Between the shoulder and the elbow of a robot arm runs this straight member, 60 a year, never to be taken off again once fitted. Along its centre line from the shoulder axis, it enters a 75.2 mm square socket with 5.5 mm corners, mouth at 132 mm and floor at 104, and ends against a 120 mm drum whose axis crosses the line at 359 mm. A 7 mm cable must pass inside it, 22 mm off the line; the arm bends it with up to 841 N m, in rain and from -20 to +50 °C.

A closed section suits the bending and hides the cable, and the socket asks for a square one. Standard 75 × 75 mm tube in 6061 with a 3 mm wall does it, and 6061 welds to both neighbours. It must be ordered with 6 mm outside corners, because sharp-cornered tube won't enter the socket.

The section modulus is about 19,100 mm³, so 841 N m gives 44 MPa. Next to a weld the alloy keeps a proof strength of roughly 110, which leaves a factor of 2.5. The wall also suits a 3 mm fillet weld.

The tube is sawn to length. As extruded it can be half a millimetre over its size, and the socket leaves only 0.2, so an oversize tube is skimmed to 75 mm across over the last 28 mm at the shoulder end. That takes up to 0.25 mm off each wall there, and still leaves a factor of 2.3. The shoulder end stays square and stands on the socket's floor. The other end is milled to a 60 mm radius, so it sits close round the drum and the weld has no gap to bridge. It weighs under half a kilogram.

The part in CadQuery (millimetres):

```python
"""Beam."""

import math
import cadquery as cq

LINK = 492  # J2 to J3 along the beam, and J3 to J5 along the forearm
OFFSET = 69  # J3 lies so far off the beam's line and off the forearm's
J3_CENTRES = 149.8
ELBOW_TILT = 180 - math.degrees(math.asin(OFFSET / J3_CENTRES))  # from J3 to its motor, which lies on the beam's line
ELBOW_DRUM_OD = 120
ELBOW_DRUM_X = LINK + J3_CENTRES * math.cos(math.radians(ELBOW_TILT))
NECK_X = 100
COLLAR_FLANGE = 4
BEAM, BEAM_WALL, BEAM_CORNER = 75, 3, 6


def beam_stock():
    start = NECK_X + COLLAR_FLANGE
    length = ELBOW_DRUM_X - 45 - start
    plane = cq.Workplane("YZ", origin=(start, 0, 0))
    bore = (
        plane.rect(BEAM - 2 * BEAM_WALL, BEAM - 2 * BEAM_WALL)
        .extrude(length)
        .edges("|X")
        .fillet(BEAM_CORNER - BEAM_WALL)
    )
    return plane.rect(BEAM, BEAM).extrude(length).edges("|X").fillet(BEAM_CORNER).cut(bore)


drum = cq.Workplane("XY", origin=(ELBOW_DRUM_X, 0, 0)).circle(ELBOW_DRUM_OD / 2).extrude(BEAM / 2, both=True)
beam = beam_stock().cut(drum)

result = beam
```
